- First gear of a small toy gearbox, on the motor's shaft.
- Motor: knurled steel shaft, 1 mm, 12,000 rpm, up to 0.33 mN m, either direction.
- Datum: the motor's front face. The shaft ends at 2.6 mm. A plate round the motor's nose reaches 1 mm, and a cover's roof is at 2.85 mm.
- Meshes with an acetal wheel of 38 teeth: module 0.3, 20°, profile shift -0.4, from 1.2 to 2.4 mm, on an axis 7.05 mm away. The first stage must reduce by 4.2.
- The cover leaves a round space 3.9 mm across.
- Greased, indoors. 200,000 a year.

A reduction of 4.2 from 38 teeth means 9 teeth. So few would be badly undercut, so the profile is shifted by +0.4. That matches the wheel's -0.4 and keeps the 7.05 mm centres. The tips are 3.5 mm across and clear the cover.

PA6 is moulded to shape, runs quietly against acetal, and is tough enough to be pressed on. The bore is 0.96 mm for the 1 mm shaft. The root circle is 2.1 mm across, so 0.57 mm of plastic is left round the bore to hold that grip. At full torque the grip has to carry 0.33 / 0.5 = 0.7 N at the shaft's surface.

The gear is 1.2 mm long and sits flush with the shaft's end. That leaves 0.4 mm to the plate, enough for the stub of its gate, and 1 mm of tooth in mesh.

The part in build123d (millimetres):

```python
"""Pinion. z = 0 is its end toward the motor, 1.4 mm in front of the motor's front face; z rises to the shaft's end."""

import math
from build123d import *

PLAY = 0.05  # between parts that lie against each other
GRIP = 0.04  # of a pin or peg that is pressed into plastic
LEAD = 0.3  # lead-in chamfers
MODULE, PRESSURE_ANGLE, SHIFT, BACKLASH = 0.3, 20, 0.4, 0.05
PINION_TOOTH, WHEEL_TOOTH = (1, 1.4), (1.2, 1.25)  # addendum and dedendum in modules: long, for a contact ratio of 1.55, and of 1.1 with all play in the bores taken up
STAGES = [(9, 38), (12, 23), (9, 26)]  # teeth of each stage's pinion and wheel; this part is the first pinion
MOTOR_L = 15
MOTOR_SHAFT_D = 1
MOTOR_SHAFT_L = 2.6
CASE_X = MOTOR_L / 2 + PLAY
PLATE_T = 1
SPLIT_X = CASE_X + PLATE_T
GATE_WELL_H = 0.4
PINION_X = SPLIT_X + GATE_WELL_H


def polar(r, degrees):
    return r * math.cos(math.radians(degrees)), r * math.sin(math.radians(degrees))


def tip_radius(count, shift):
    return MODULE * (count / 2 + shift + (PINION_TOOTH if shift > 0 else WHEEL_TOOTH)[0])


def profile(points, plane=Plane.XZ):
    """A closed outline through (radius, height) points, to be revolved."""
    with BuildSketch(plane) as sketch:
        with BuildLine():
            Polyline(*points, close=True)
        make_face()
    return sketch.sketch


def teeth(count, shift, z=0):
    """Involute spur teeth, the first one on the x axis; the backlash comes off the wheels."""
    alpha = math.radians(PRESSURE_ANGLE)
    pitch_r = MODULE * count / 2
    dedendum, thinner = (PINION_TOOTH[1], 0) if shift > 0 else (WHEEL_TOOTH[1], BACKLASH / 2 / pitch_r)
    base_r, root_r, tip_r = pitch_r * math.cos(alpha), pitch_r + MODULE * (shift - dedendum), tip_radius(count, shift)

    def half_angle(r):
        a = math.acos(base_r / max(r, base_r))
        return math.degrees((math.pi / 2 + 2 * shift * math.tan(alpha)) / count - thinner + math.tan(alpha) - alpha - math.tan(a) + a)

    radii = [root_r + (tip_r - root_r) * k / 4 for k in range(5)]
    with BuildSketch(Plane.XY.offset(z)) as sketch:
        with BuildLine():
            for k in range(count):
                mid, step = 360 * k / count, 360 / count
                rising, falling = ([polar(r, mid + hand * half_angle(r)) for r in radii] for hand in (-1, 1))
                Spline(*rising)
                Line(rising[-1], falling[-1])
                Spline(*falling[::-1])
                Line(falling[0], polar(root_r, mid + step - half_angle(root_r)))
        make_face()
    return sketch.sketch


def turned(place, points):
    """A solid of revolution about an axis along z, through (radius, height) points."""
    with BuildPart() as solid:
        revolve(Pos(*place) * profile(points), Axis((*place, 0), (0, 0, 1)))
    return solid.part


def bore(diameter, mouth, end, lead=LEAD, place=(0, 0)):
    """A hole along z, chamfered at its mouth."""
    r, way = diameter / 2, math.copysign(1, end - mouth)
    return turned(place, [(0, mouth), (r + lead, mouth), (r, mouth + way * lead), (r, end), (0, end)])


length = CASE_X + MOTOR_SHAFT_L - PINION_X
with BuildPart() as gear:
    extrude(teeth(STAGES[0][0], SHIFT), length)
    add(bore(MOTOR_SHAFT_D - GRIP, 0, length, 0.1), mode=Mode.SUBTRACT)

result = gear.part
```
